Two battery modules of 18 kg each slide side by side onto a steel shelf 421 mm deep, and something between them must keep them apart and straight. Taking the shelf's centre line and top as datum, the modules' flanks start 18 mm to either side and lean in by 1° as they rise. The shelf has two round bosses for location, 5 mm across and 1 mm high, on the centre line, 150 mm in front of and behind its middle. A careless push sideways is taken as 100 N, spread over 100 mm. With eight such shelves in each of 3000 cabinets, 24,000 are needed a year.

The guide needs two smooth flanks and a flat foot, the same along its whole length. That suits roll forming from coil, which pays at 24,000 a year. The section is a channel that opens upward, 32 mm wide and 14 mm high, in 1.5 mm steel. It leaves 1.8 mm to each module.

At 380 mm long it guides nearly the full depth of the shelf. Two holes of 5.5 mm drop over the 5 mm bosses, so it needs no fixture when it is spot welded.

A push of 100 N at the top of a flank, 13 mm above the foot, bends the sheet with 1.3 Nm. Over 100 mm of length that is 1300 / (100 × 1.5² / 6) = 35 MPa, so thicker steel would bring nothing.

The part in OpenSCAD (millimetres):

```openscad
// Shelf guide.

$fn = 96;

GUIDE_T = 1.5;
GUIDE_W = 32;
GUIDE_H = 14;
GUIDE_L = 380;
GUIDE_PEG_D = 5;
GUIDE_PEG_DY = 150;
SHEET_PLAY = 0.5;  // of the holes over the shelf's bosses, half on each side

eps = 0.01;

// A rectangle standing on y = 0, its two lower corners rounded by r.
module trough(w, h, r) {
    hull() {
        for (x = [-1, 1] * (w / 2 - r))
            translate([x, r]) circle(r);
        translate([-w / 2, r]) square([w, h - r]);
    }
}

// Section of a channel: its web lies on y = 0, its legs reach to y = h.
// The inside radius is one thickness.
module channel(w, h, t) {
    difference() {
        trough(w, h, 2 * t);
        translate([0, t]) trough(w - 2 * t, h, t);
    }
}

difference() {
    rotate([90, 0, 0])
        linear_extrude(GUIDE_L, center = true)
            channel(GUIDE_W, GUIDE_H, GUIDE_T);

    for (y = [-GUIDE_PEG_DY, GUIDE_PEG_DY])
        translate([0, y, -eps])
            cylinder(d = GUIDE_PEG_D + SHEET_PLAY, h = GUIDE_T + 2 * eps);
}
```
